A wheel axle on our pavement robot runs in two 6001 bearings. I need the piece that keeps their inner rings apart.

The axle is 12 mm in diameter. Taking the outer face of the first bearing as zero, the second begins 4 mm further on; a separate ring already holds the outer rings at that distance, and its bore is 24 mm. The inner rings measure 17.1 mm across their faces. When the wheel is fitted, its screw clamps the whole stack of inner rings with about 4 kN. The piece turns with the axle at up to 165 rpm, behind a lip seal, where some damp may still get in. Four wheels on each of 100 robots make 400 a year.

The wheel screw's 4 kN passes through this ring, so its length matters most: 4 mm, equal to the distance between the outer rings. A shorter ring would load the bearings against each other.

It is turned from 303 stainless bar, which cuts cleanly and tolerates damp beside the axle. The 12.1 mm bore slides over the 12 mm axle. The outside is 16 mm, so it bears only on the 17.1 mm inner rings and stays 4 mm clear of the outer spacer all round.

At one end, chamfers of 0.3 mm take off the burrs at bore and rim. They leave a face there of about 60 mm², which the clamp loads to 4000 / 60 = 67 MPa, well within the steel's strength.

The part in OpenSCAD (millimetres):

```openscad
// Inner spacer.

$fn = 96;

AXLE_D = 12;
BEARING_GAP = 4;
SLEEVE_D = 16;

// A round piece from its half section, given as [diameter, z].
module turned(profile) {
    rotate_extrude()
        polygon([for (p = profile) [p[0] / 2, p[1]]]);
}

module tube(outside, bore, length, edge) {
    turned([
        [bore, 0],
        [outside, 0],
        [outside, length - edge],
        [outside - 2 * edge, length],
        [bore + 2 * edge, length],
        [bore, length - edge]
    ]);
}

tube(outside = SLEEVE_D, bore = AXLE_D + 0.1, length = BEARING_GAP, edge = 0.3);
```
